- Leads gas out of a diffusion pump's barrel into an elbow that turns upward.
- Datum: the pump's vertical axis, at the height of this part's level centre line.
- Barrel: 368 mm outside, 358 mm inside, with a 60.9 mm hole for this part. The joint must be vacuum-tight.
- Inside the barrel an ejector blows straight at the opening. Its nose, 29 mm across, reaches 172 mm from the datum and is lifted out upward for cleaning, so it needs free passage.
- Elbow: 60.3 mm outside at the seam, with a 3 mm wall. The seam crosses the centre line 221 mm from the datum and leans 15.2 degrees from square, so that the upper side is the shorter.
- Air presses from outside; inside are vacuum and oil mist.
- 120 pumps a year, one in each.

This is a short piece of pipe, and standard 60.3 x 3 mm tube in S235 fits both the barrel's hole and the elbow's skin. Vacuum stresses it by only 0.1 x 30 / 3 = 1 MPa. The 3 mm wall matches the elbow's, so the seam joins equal edges.

The inner end could be shaped to the barrel's curve. I cut it square instead, 176 mm from the pump's axis. The barrel's inside lies at 179 mm above and below the pipe and at 176.4 mm beside it, so a square end still comes through the wall all round. That saves a shaped cut and leaves 4 mm for the ejector's nose to pass.

The outer end is sawn at 15.2 degrees to meet the elbow. That makes the pipe about 37 mm long on top and 53 mm below. Two saw cuts finish it.

The inside stays bare and degreased for the vacuum; only the outside is painted.

The part in OpenSCAD (millimetres):

```openscad
// Foreline neck. The origin is the centre of its inner end, 176 mm from the pump's axis; x points outward and z up.

$fn = 96;

RISER_X = 266;
RISER_D = 88.9;
RISER_Z = 340;
NECK_D = 60.3;
NECK_Z = 299;
NECK_FROM = 176;
PIPE_T = 3;
GORE_TURN = 30;  // two conical gores widen the bend from neck to riser; their seams are left unblended
GORE_L = (RISER_Z - NECK_Z) / (sin(GORE_TURN) + cos(GORE_TURN));
GORE_STEP = (RISER_D - NECK_D) / 4;
GORE_TAPER = asin(GORE_STEP / GORE_L);
eps = 0.01;

function polar(r, angle) = [r * cos(angle), 0, r * sin(angle)];

// Where the axes of the neck and the first gore meet
elbow_node = [RISER_X, 0, RISER_Z] - polar(GORE_L, GORE_TURN) - polar(GORE_L, 2 * GORE_TURN);

// Everything downstream of the seam between the neck and the first gore
module mitre(size) {
    normal = polar(1, 0) + polar(1 / cos(GORE_TAPER), GORE_TURN);
    shift = -NECK_D / 2 * tan(GORE_TAPER) / norm(normal);
    translate(elbow_node)
        rotate([0, -atan2(normal[2], normal[0]), 0])
            translate([shift, -size / 2, -size / 2])
                cube(size);
}

module annulus(d, bore, h) {
    difference() {
        cylinder(d = d, h = h);
        translate([0, 0, -eps])
            cylinder(d = bore, h = h + 2 * eps);
    }
}

difference() {
    rotate([0, 90, 0])
        annulus(NECK_D, NECK_D - 2 * PIPE_T, RISER_X - NECK_FROM);
    translate([-NECK_FROM, 0, -NECK_Z])
        mitre(2 * (RISER_X - NECK_FROM));
}
```
